In a hand tool that cuts steel ties, a fixed blade sits between two cheeks of a steel head, on a pivot pin and on this piece, 10.5 mm behind the pin. From the head's mid-plane, the far cheek runs from -3.45 to -6.6 mm with a 4.00 mm reamed hole, and a lever sweeps close past its outside; the near cheek runs from 3.45 to 8.2 mm, is tapped M5 × 0.8 right through and is an outside face of the tool, where nothing may stand out to catch on cables. The blade is 6.7 mm thick with a 4.00 mm hole and must be held hard against the far cheek, while the knife presses on its edge with up to 2 kN, 11 mm in front of the pin; 3,000 are needed a year.

The blade tries to turn about the pin, so this piece takes 2,000 × 11 / 10.5 = 2.1 kN across its axis. A thread should not carry that against the blade, so I make a shoulder screw with a plain shank.

The shank is 3.95 mm in diameter. It passes through the M5 thread and fits the 4.00 mm holes closely. Sheared at both faces of the blade, it sees 2,100 / 24.5 = 86 MPa. It ends at -6.4 mm, 0.2 mm inside the far cheek, clear of the lever.

The shoulder stands at 3.25 mm, exactly where the near face of the blade lies when its other face touches the far cheek. The threaded stub ends at 8 mm, below the flank, so nothing stands out to catch on cables. A 2.5 mm hexagon socket drives it.

It is turned and threaded from tempered 42CrMo4 bar, and the socket is broached.

CAD program (FreeCAD, mm):

```python
"""Blade screw. The shoulder of its M5 stub clamps the blade to the head's far cheek, and its plain shank takes the cut"""

import math

import FreeCAD as App
import Part
from FreeCAD import Vector

CHAMFER = 0.3
DRILL_POINT = 0.6
CHANNEL = 3.45
BLADE_W = 6.7
STUB_D, STUB_TO, SHANK_TO, SOCKET, SOCKET_DEPTH = 5, 8, -6.4, 2.5, 2  # the blade screw's threaded stub and plain shank
SPINDLE_D = 3.95


def turned(points):
    """A round piece about z, from its half section (radius, z)."""
    section = [Vector(x, 0, z) for x, z in points]
    face = Part.Face(Part.makePolygon(section + section[:1]))
    return face.revolve(Vector(0, 0, 0), Vector(0, 0, 1), 360)


def drilled(d, depth):
    return turned([(0, 0), (d / 2, 0), (d / 2, -depth), (0, -depth - DRILL_POINT * d / 2)])


r, shoulder = SPINDLE_D / 2, BLADE_W - CHANNEL
screw = turned([
    (0, SHANK_TO),
    (r - CHAMFER, SHANK_TO),
    (r, SHANK_TO + CHAMFER),
    (r, shoulder),
    (STUB_D / 2, shoulder),
    (STUB_D / 2, STUB_TO - CHAMFER),
    (STUB_D / 2 - CHAMFER, STUB_TO),
    (0, STUB_TO),
])
screw = screw.cut(drilled(SOCKET, SOCKET).translated(Vector(0, 0, STUB_TO)))
corner_r = SOCKET / math.cos(math.pi / 6) / 2
corners = [
    Vector(corner_r * math.cos(i * math.pi / 3), corner_r * math.sin(i * math.pi / 3), STUB_TO)
    for i in range(6)
]
hexagon = Part.Face(Part.makePolygon(corners + corners[:1])).extrude(Vector(0, 0, -SOCKET_DEPTH))
screw = screw.cut(hexagon).removeSplitter()

result = screw
Part.show(result)
```
